- Guides the pull rod of a robot's spring balancer through the housing's front wall, and stops the piston at the end of its stroke.
- Datum: outer face of that wall; z outwards along the rod.
- Wall: 94 mm bore, eight M8 threads on a 190 mm circle.
- Rod: 60 mm. It runs in two bronze bushes, 60 × 70 × 40 mm, and a wiper, 60 × 70 × 7 mm.
- Piston: must stop when its front face reaches z −203. That face lies in a recess 100 mm across.
- The innermost spring leaves 160 mm clear inside the housing.
- The rod's eye comes back to z 24.
- Side load: about 2 kN at the eye, up to 347 mm out.
- Weld-shop dust outside, grease inside. Yearly need: 1,000.

The side load acts on a long lever, so the bushes stand as far apart as the stop allows. One sits at the inner end and one at the nose, 178 mm between centres. The front one then bears 2 × (352 + 178) / 178 = 6 kN, or 6,000 / (60 × 40) = 2.5 MPa.

The inner end lies at z −203 and is itself the piston's stop. It is 84 mm across, so it enters the piston's recess. The nose ends at z 22, 2 mm short of the eye, with the wiper outermost.

A 216 mm flange, 13 mm thick, on a slim 225 mm sleeve would waste much bar. It is therefore cast in ductile iron round a core, then turned and bored. The bush seats are 70 mm and the bore between them 66, which gives each bush a shoulder and keeps the rod off the iron. A 93.96 mm spigot centres it in the wall.

The part in FreeCAD (millimetres):

```python
"""Guide sleeve. Here z = 355 is the outer face of the housing's wall, from which the brief counts z."""

import math
import FreeCAD as App
import Part
from FreeCAD import Vector

O, Z = Vector(0, 0, 0), Vector(0, 0, 1)
STOCK = 3
CLEARANCE = {3: 3.4, 4: 4.5, 5: 5.5, 6: 6.6, 8: 9, 10: 11, 12: 13.5, 16: 17.5}


def every(count, start=0.0):
    return tuple(start + 360 * k / count for k in range(count))


CAN_FRONT = 355
ROD_END = -136
STROKE = 268


def polar(r, angle):
    return r * math.cos(math.radians(angle)), r * math.sin(math.radians(angle))


def turned(profile):
    """A body of revolution from corners (radius, length)."""
    points = [Vector(r, 0, z) for r, z in profile]
    return Part.Face(Part.makePolygon(points + points[:1])).revolve(O, Z, 360)


def drilled(spots, d, depth):
    """The solids that a row of holes takes away."""
    return [Part.makeCylinder(d / 2, depth + 2 * STOCK, spot - Z * depth) for spot in spots]


GUIDE_CIRCLE = 190
GUIDE_PILOT = 94


def steps(z, *lengths, edge=0.5):
    """Corners of a row of (diameter, length) from z, with each outer edge broken. A negative edge is for a bore."""
    out = []
    for k, (d, length) in enumerate(lengths):
        sharp = [d > 0 and (not 0 <= n < len(lengths) or (d - lengths[n][0]) / edge > 2.5) for n in (k - 1, k + 1)]
        out += [(d / 2 - edge, z), (d / 2, z + abs(edge))] if sharp[0] else [(d / 2, z)]
        z += length
        out += [(d / 2, z - abs(edge)), (d / 2 - edge, z)] if sharp[1] else [(d / 2, z)]
    return out


def bore(z, *lengths):
    return steps(z, *lengths, edge=-0.5)


GUIDE_END, GUIDE_NOSE, WIPER_T = ROD_END + 20 + STROKE, CAN_FRONT + 22, 7

# Corners (radius, z) of the outside and of the inside, both with z rising
outside = [(42, GUIDE_END), (43, GUIDE_END + 1), (44, CAN_FRONT - 36), (GUIDE_PILOT / 2 - 0.02, CAN_FRONT - 24), (GUIDE_PILOT / 2 - 0.02, CAN_FRONT),
           (107, CAN_FRONT), (108, CAN_FRONT + 1), (108, CAN_FRONT + 11), (106, CAN_FRONT + 13), (78, CAN_FRONT + 13), (70, GUIDE_NOSE)]
inside = bore(GUIDE_END, (70, 40), (66, GUIDE_NOSE - GUIDE_END - 80 - WIPER_T), (70, 40 + WIPER_T))

screws = [Vector(*polar(GUIDE_CIRCLE / 2, angle), CAN_FRONT + 13) for angle in every(8, 22.5)]

part = turned(outside + inside[::-1])
result = part.cut(drilled(screws, CLEARANCE[8], 14))
Part.show(result)
```
